- The turning axle between the two wheels of a small solar robot.
- Datum: floor of its seat in the drive pulley; all lengths run from there, in mm.
- Pulley seat: 2.40 across, from 0 to 3.0.
- Then a fixed brass bearing, bore 2.46 and 7.6 long, with 0.3 of end play.
- Then the far wheel's hub: a 2.40 seat for 4.3, and a 2.25 pilot for the last 0.5. The axle must bottom in both hubs, since this sets the play.
- A 1.2 steel pin, fixed in the pulley, runs inside the axle.
- It is passed through the bearing from the pulley's side and bonded at both ends.
- Worst load: 2 N sideways at a wheel's rim, 44.5 out.
- Oiled, dry use. 50 needed yearly.

Adding up the seats, bearing and play gives the length: 3.0 + 7.6 + 0.3 + 4.8 = 15.7 mm. It must be held closely, because any error goes straight into the end play.

Standard 3/32 inch stainless tube, 2.38 mm outside and 1.27 inside, fits the bearing with 0.08 mm to spare and is 0.07 mm wider inside than the pin, for glue. Its surface serves as drawn, and only the ends are turned.

The rim push bends it with 89 N·mm. The section modulus is 1.22 mm³, so the stress is 73 MPa against a yield of about 205.

The far end tapers from 2.38 to 2.1 mm over 1 mm. That leads it through the bearing and into the hub. At 0.5 mm from the tip the taper measures 2.24 mm, so it also centres itself in the 2.25 mm pilot. The pulley end has a 0.15 mm chamfer.

The model, in CadQuery:

```python
"""Axle tube. The tapered nose, at z = 0, leads through the bearing and into the wheel hub."""

import cadquery as cq

AXLE_D, AXLE_BORE, AXLE_L = 2.38, 1.27, 15.7
AXLE_NOSE_D, AXLE_NOSE_L = 2.1, 1
TUBE_LEAD_IN = 0.15

tube = (
    cq.Workplane("XZ")
    .polyline([
        (AXLE_BORE / 2, 0),
        (AXLE_NOSE_D / 2, 0),
        (AXLE_D / 2, AXLE_NOSE_L),
        (AXLE_D / 2, AXLE_L - TUBE_LEAD_IN),
        (AXLE_D / 2 - TUBE_LEAD_IN, AXLE_L),
        (AXLE_BORE / 2, AXLE_L),
    ])
    .close()
    .revolve(360, (0, 0), (0, 1))
)

result = tube
```
